A one-way clutch is needed inside a spinning toy's column. Zero is the top of a partition in the column; sizes are in mm.

A greased steel strip, 6 x 2 with a right-hand twist of 24 lead, runs through the middle. It moves 18 down and up without turning. Going down it must drive the column; going up it must let the column coast. The partition is 2 thick, with a bore of 5.5 radius. On it stand 12 teeth between radius 10 and 13: 1.2 high, 3 long, with one square flank, facing clockwise from above, and one sloping back. The chamber's free radius is 14.5. At +5.7 a fixed nose, of radius 4.35 at its tip, ends the upward travel.

The worst push is 200 N, which makes 0.76 N m. Every half turn counts, so keep lost motion small. Make 100,000 a year.

The strip's own movement can work the clutch, so no extra spring is needed. The part is a disc with a nut in it, injection moulded in acetal, which slides well on greased steel.

Going down, the strip presses the disc's 12 teeth into those of the partition. At 0.76 N m they share 66 N over 43 mm² of flank, about 1.5 MPa. Going up, it lifts the disc 2 mm until it meets the nose. The teeth then clear by 0.8 mm, and the nose rubs only at a small radius.

The disc is 13.5 mm in radius and 2.5 mm thick. A neck of 5.25 mm radius hangs 5.5 mm below it and stays in the partition's bore even when lifted, so the disc stays centred.

The nut is 6 mm high, with two flights. Their driven faces follow the strip's twist, and their backs are straight, so one pin can draw straight out of the mould. This costs 12° of backlash, or 0.8 mm of the strip's travel: 6° on the driven side and, from 0.25 mm of play, about as much at the backs.

The model, in CadQuery:

```python
"""Clutch. Zero is the disc's underside, 1.2 above the partition's top when the teeth are engaged."""

from math import radians, tan
import cadquery as cq

WALL = 2
DRAFT = 1
PLAY = 0.25
GAP = 0.1
LEAD_IN = 1.2  # chamfers on what is put together unseen
CROWN_Z = 128.5
STEM_Z = 173.5
SCREW_AT = 90
STROKE = 18
SLEEVE_H = 16
FLANGE_H = 3
STRIP_W = 6
STRIP_T = 2
LEAD = 24
FLAT_L = 20
NOSE_R = 5.25
NOSE_H = 8
CLUTCH_R, CLUTCH_T, CLUTCH_NECK, CLUTCH_LIFT, NUT_H, BACKLASH = 13.5, 2.5, 5.5, 2, 6, 6  # backlash on the driven side, in degrees
TEETH, TOOTH_R, TOOTH_W, TOOTH_L, TOOTH_H, TOOTH_LAND = 12, 11.5, 3, 3, 1.2, 0.8  # ratchet
DECK_AT = -70
SEATS = 7
FLANGE_Z = CROWN_Z - SLEEVE_H
SPRING_Z = FLANGE_Z - FLANGE_H - STROKE
STRIP_BORE_R = STRIP_W / 2 + PLAY + GAP
CLUTCH_Z = SPRING_Z - WALL - NOSE_H - CLUTCH_LIFT - CLUTCH_T
TWIST = 360 / LEAD  # degrees of turn for each mm of the strip's travel
ROTOR_AT = DECK_AT + 180 / SEATS
NUT_AT = SCREW_AT - ROTOR_AT - TWIST * (STEM_Z - FLAT_L - (CLUTCH_Z + CLUTCH_T - NUT_H))


def lean(height, angle=DRAFT):
    return abs(height) * tan(radians(angle))


def revolved(*corners):
    """Revolves a half section of (radius, height) corners about z."""
    return cq.Workplane("XZ").polyline(corners).close().revolve(360, (0, 0, 0), (0, 1, 0))


def ratchet(body):
    """Crown teeth under a body: a square flank that drives, and a ramp behind it."""
    tooth = (
        cq.Workplane("YZ", origin=(TOOTH_R, 0, 0))
        .polyline([(0, 0), (-TOOTH_L, 0), (-TOOTH_LAND, -TOOTH_H), (0, -TOOTH_H)])
        .close()
        .extrude(TOOTH_W / 2, both=True)
    )
    for i in range(TEETH):
        body = body.union(tooth.rotate((0, 0, 0), (0, 0, 1), i * 360 / TEETH))
    return body


# A flight of the nut: the face that the strip drives has the strip's own twist; its back draws straight
flank = (
    cq.Workplane("XY", origin=(0, 0, CLUTCH_T - NUT_H))
    .transformed(rotate=(0, 0, NUT_AT + BACKLASH))
    .moveTo(0, STRIP_T / 2 + NOSE_R / 2)
    .rect(2 * NOSE_R, NOSE_R)
    .twistExtrude(NUT_H, NUT_H * TWIST)
)
back = (
    cq.Workplane("XY", origin=(0, 0, CLUTCH_T - NUT_H))
    .transformed(rotate=(0, 0, NUT_AT))
    .moveTo(0, STRIP_T / 2 + PLAY + NOSE_R / 2)
    .rect(2 * NOSE_R, NOSE_R)
    .extrude(NUT_H, taper=DRAFT)
)
flight = flank.intersect(back).intersect(
    revolved((0, -NUT_H), (NOSE_R - 1, -NUT_H), (NOSE_R - 1, CLUTCH_T), (0, CLUTCH_T - 2 * LEAD_IN))
)

clutch = revolved(
    (STRIP_BORE_R + lean(NUT_H), CLUTCH_T),
    (CLUTCH_R, CLUTCH_T),
    (CLUTCH_R, 0),
    (NOSE_R, 0),
    (NOSE_R - lean(CLUTCH_NECK), LEAD_IN - CLUTCH_NECK),
    (STRIP_BORE_R + 1, -CLUTCH_NECK),
    (STRIP_BORE_R + lean(CLUTCH_NECK), -CLUTCH_NECK),
    (STRIP_BORE_R, CLUTCH_T - NUT_H),
)
clutch = ratchet(clutch)
clutch = clutch.union(flight).union(flight.rotate((0, 0, 0), (0, 0, 1), 180))

result = clutch
```
